Large moulded-case breakers need up to 12 N m at the handle, by estimate. This part is the handle's hand piece for a 630 A and a 250 A breaker in a switchboard. It turns 90 degrees and must show from a distance whether the breaker is on, when it stands upright.

Datum: the drive's axis and the panel's face. A hub ring is already there, its front face 17 before the panel. From it stands a tenon 9.7 wide, 28 high and 16 long. The ring's face is 3 thick and has two slots, 5.6 wide and 3.2 high, centred 17 above and below the axis. The hand piece has to hold on there without screws and cover the slots. A fixed square plate round the ring stands 12 proud and reaches 44 from the axis at its sides, about 60 at its corners.

Keep within 115 mm of the axis and 165 mm of the panel. A gloved hand must fit behind it. We build 400 a year.

At 12 N m the grip has to be a lever. At 80 mm from the axis the hand pushes with 12,000 / 80 = 150 N, while at the rim of a 56 mm disc it would need about 430. So the arm reaches 92 mm to one side of the axis and 25 to the other, and points down when the breaker is on.

It is moulded in glass-filled polyamide, 26 wide, hollow and open to the rear, with 2.5 mm walls. The arm's rear edge stands 42 mm before the panel, and 30 before the plate's corner as it swings over it, which leaves room for the fingers. A 56 mm disc covers the tenon and the slots.

Two cross ribs, 20 mm apart, straddle the tenon with 0.3 play and take the torque, 12,000 / 20 = 600 N on each. Two legs snap through the slots and catch behind the ring's face by 0.8 mm. They are rooted at the lever's front wall, about 50 mm away, so they bend with little strain.

The model, in CadQuery:

```python
"""Rotary lever."""

import math
import cadquery as cq

WALL, DRAFT = 2.5, 1  # of mouldings and die castings
RING_FACE = -17
RING_BACK = -14
GRIP_DISC = 56
GRIP_TENON = (9.7, 28)
GRIP_CATCH = 18.5
# front and back: the side view as (y, z), from the top down
GRIPS = {
    "knob": {"wide": 15, "front": [(-42, 25), (-42, -25)], "back": []},
    "grip": {"wide": 20, "front": [(-58, 25), (-58, -46)], "back": [(-38, -46)]},
    "lever": {"wide": 26, "front": [(-68, 25), (-68, -30), (-60, -92)], "back": [(-42, -40)]},
}


def ribs(end, wide, high, heights):
    """Ribs from the ring's face to the end, where they are thicker by half a degree of draft."""
    length = RING_FACE - end
    growth = 2 * length * math.tan(math.radians(0.5))
    return (
        cq.Workplane("ZX", origin=(0, end, 0))
        .pushPoints([(z, 0) for z in heights])
        .rect(high + growth, wide + growth)
        .extrude(length, taper=0.5)
    )


def grip_shape(grip, inset):
    """A rotary grip's outside, or with an inset its hollow."""
    wide, front = grip["wide"], grip["front"]
    (face, top), tip = front[0], front[-1][1]
    disc = (
        cq.Workplane("XZ", origin=(0, RING_FACE, 0))
        .circle(GRIP_DISC / 2 - inset)
        .extrude(6 - inset, taper=DRAFT)
        .faces("<Y")
        .edges()
        .fillet(WALL / 2)
    )
    side = (
        cq.Workplane("YZ")
        .polyline([(0, top), *[(y + inset, z) for y, z in front], (0, tip)])
        .close()
        .extrude(GRIP_DISC, both=True)
    )
    if front[2:]:
        side = side.edges("|X").filter(lambda e: tip + 1 < e.Center().z < top - 1).fillet(150 - inset)
    return (
        cq.Workplane("XZ", origin=(0, RING_FACE, (top + tip) / 2))
        .rect(wide - 2 * inset, top - tip - 2 * inset)
        .extrude(RING_FACE - face, taper=DRAFT)
        .edges("not #Y")
        .fillet(5 - inset)
        .intersect(side)
        # the outline of the front, without the edges across it
        .faces()
        .filter(lambda f: f.normalAt().y < -0.9)
        .edges()
        .filter(lambda e: abs(e.Center().x) > 1 or not tip + 5 < e.Center().z < top - 5)
        .fillet(3.5 - inset)
        .union(disc)
    )


def grip_back(grip):
    """Its rear edge as (y, z), from the top down."""
    edge = [(RING_FACE, GRIP_DISC / 2), (RING_FACE, -GRIP_DISC / 2), *grip["back"]]
    return [*edge, (edge[-1][0], grip["front"][-1][1] - 5)]


grip = GRIPS["lever"]

outside, hollow, back, face = grip_shape(grip, 0), grip_shape(grip, WALL), grip_back(grip), grip["front"][0][0]
if grip["wide"] - 2 * WALL > GRIP_TENON[0] + 1:
    tenon = (
        cq.Workplane("XZ", origin=(0, RING_FACE, 0))
        .rect(GRIP_TENON[0] + 0.3, GRIP_TENON[1])
        .extrude(17, taper=DRAFT)
    )
    hollow = hollow.cut(ribs(face, GRIP_DISC, 1.2, (-10, 10))).union(tenon)

behind = (
    cq.Workplane("YZ")
    .polyline([*back, (0, back[-1][1]), (0, back[0][1])])
    .close()
    .extrude(GRIP_DISC / 2, both=True)
)
part = outside.cut(hollow).cut(behind)
for way in (1, -1):
    catch = (
        cq.Workplane("YZ")
        .polyline([
            (RING_BACK + y, way * (GRIP_CATCH + out))
            for y, out in ((-3, -1.6), (-3, 0), (0, 0), (0, 0.8), (0.6, 0.8), (3, -0.6), (3, -1.6))
        ])
        .close()
        .extrude(2.5, both=True)
    )
    part = part.union(ribs(face + 2, 5, 2.4, [way * (GRIP_CATCH - 0.4)])).union(catch)

result = part
```
